- Holds one landing leg under the frame of a drone. 120 a year, outdoors.
- Datum: underside of the frame's lower plate, on the craft's axis; x outwards.
- Five M2.5 screws or studs come down through the plate and must find thread here within 4.5 mm: (48, ±10), (79, ±10), (57, −10).
- The leg leans 20 degrees, its foot outwards. Its top is an 11.97 mm spigot, 17 mm long, above a 17 mm shoulder. The shoulder's centre lies at x = 73.6, 23.8 mm below the datum.
- The spigot has M2.5 cross threads 5 and 12.5 mm above the shoulder, along y and tapped from the −y side.
- Anything deeper than 4.5 mm must pass a shell opening of 25 × 20 mm centred at x = 71.
- A hard landing pushes the foot sideways with 60 N: 9.6 N m at the shoulder.

A 9.6 N m landing moment should go through solid faces, not through two small cross bolts. So the spigot stands in a reamed 12 mm bore and the shoulder bears on a face milled square to it. Pressure in the bore peaks near 6 × 9,600 / (12 × 17²) = 17 MPa, which is light for 6061 aluminium. The cross bolts only keep the leg in and stop it turning.

The block has two levels. A flange 4.5 mm thick spreads over 39 × 27 mm to reach all five threads; the wide spacing keeps the screws' pull low. Below it a head of 22 × 16 mm passes the shell's opening with at least 1.5 mm all round.

Most of it is milled square from below and above. For the leg's seat the block goes on an angle plate at 20 degrees, where face and bore are cut together and so stay square. The bore is 0.5 mm deeper than the spigot, so the shoulder always seats first. Anodising follows.

The model, in CadQuery:

```python
"""Leg block."""

import math
import cadquery as cq

ARM_HEIGHT = 195
M25_CLEAR = 2.7
LEAD_IN = 0.4
PLATE_T = 2
PLATE_GAP = 18
PLATE_UNDER_Z = -PLATE_GAP / 2 - PLATE_T
CLAMP_X = (48, 79)
CLAMP_BOLT = 10
CLAMP_W = 27
SKID_X = 129
PAD_R = 8
LEG_SPLAY = 20
CUP_D = 17
CUP_FROM = 137
CUP_TO = 162
SPIGOT_TO = 179
SPIGOT_BORE = 12
SPIGOT_ROOM = 0.5
CROSS_BOLTS = (167, 174.5)
BLOCK_T, BLOCK_X, HEAD_X, HEAD_W, HEAD_H, HEAD_R = 4.5, (44, 83), (60, 82), 16, 22.5, 1.5
BLOCK_SCREW = (57, -CLAMP_BOLT)  # holds the block to the lower plate while the arms go on

# z = 0 lies on top of the leg block
ACROSS_Y = cq.Plane(
    origin=(SKID_X, 0, PAD_R - ARM_HEIGHT - PLATE_UNDER_Z),
    xDir=(-math.sin(math.radians(LEG_SPLAY)), 0, math.cos(math.radians(LEG_SPLAY))),
    normal=(0, 1, 0),
)  # sketch points are (z, x) of the leg
BLOCK_HOLES, BLOCK_R = [(x, y) for x in CLAMP_X for y in (CLAMP_BOLT, -CLAMP_BOLT)] + [BLOCK_SCREW], 3


def make_leg_block():
    """The leg's spigot stands in a reamed, slanting bore and its shoulder on the head's face, so that the two cross bolts carry no landing load."""
    inner, r, end = -CUP_D / 2, SPIGOT_BORE / 2, SPIGOT_TO + SPIGOT_ROOM
    head = (
        cq.Workplane("XY", origin=(sum(HEAD_X) / 2, 0, -BLOCK_T))
        .rect(HEAD_X[1] - HEAD_X[0], HEAD_W)
        .extrude(-HEAD_H)
        .edges("|Z")
        .fillet(HEAD_R)
    )
    leg_room = (
        cq.Workplane(ACROSS_Y)
        .polyline([(CUP_FROM, CUP_D), (CUP_TO, CUP_D), (CUP_TO, inner), (SPIGOT_TO, inner), (SPIGOT_TO, -2 * CUP_D), (CUP_FROM, -2 * CUP_D)])
        .close()
        .extrude(HEAD_W / 2, both=True)
    )
    plate = (
        cq.Workplane("XY", origin=(sum(BLOCK_X) / 2, 0, 0))
        .rect(BLOCK_X[1] - BLOCK_X[0], CLAMP_W)
        .extrude(-BLOCK_T)
        .edges("|Z")
        .fillet(BLOCK_R)
    )
    spigot_bore = (
        cq.Workplane(ACROSS_Y)
        .polyline([(CUP_TO, 0), (CUP_TO, r + LEAD_IN), (CUP_TO + LEAD_IN, r), (end, r), (end, 0)])
        .close()
        .revolve(360, (0, 0, 0), (1, 0, 0))
    )
    screws = cq.Workplane("XY").pushPoints(BLOCK_HOLES).circle(2.5 / 2).extrude(-BLOCK_T)
    cross_bolts = (
        cq.Workplane(ACROSS_Y)
        .workplane(offset=-HEAD_W / 2)
        .pushPoints([(z, 0) for z in CROSS_BOLTS])
        .circle(M25_CLEAR / 2)
        .extrude(HEAD_W / 2)
    )
    return head.cut(leg_room).union(plate).cut(spigot_bore).cut(screws).cut(cross_bolts)


result = make_leg_block()
```
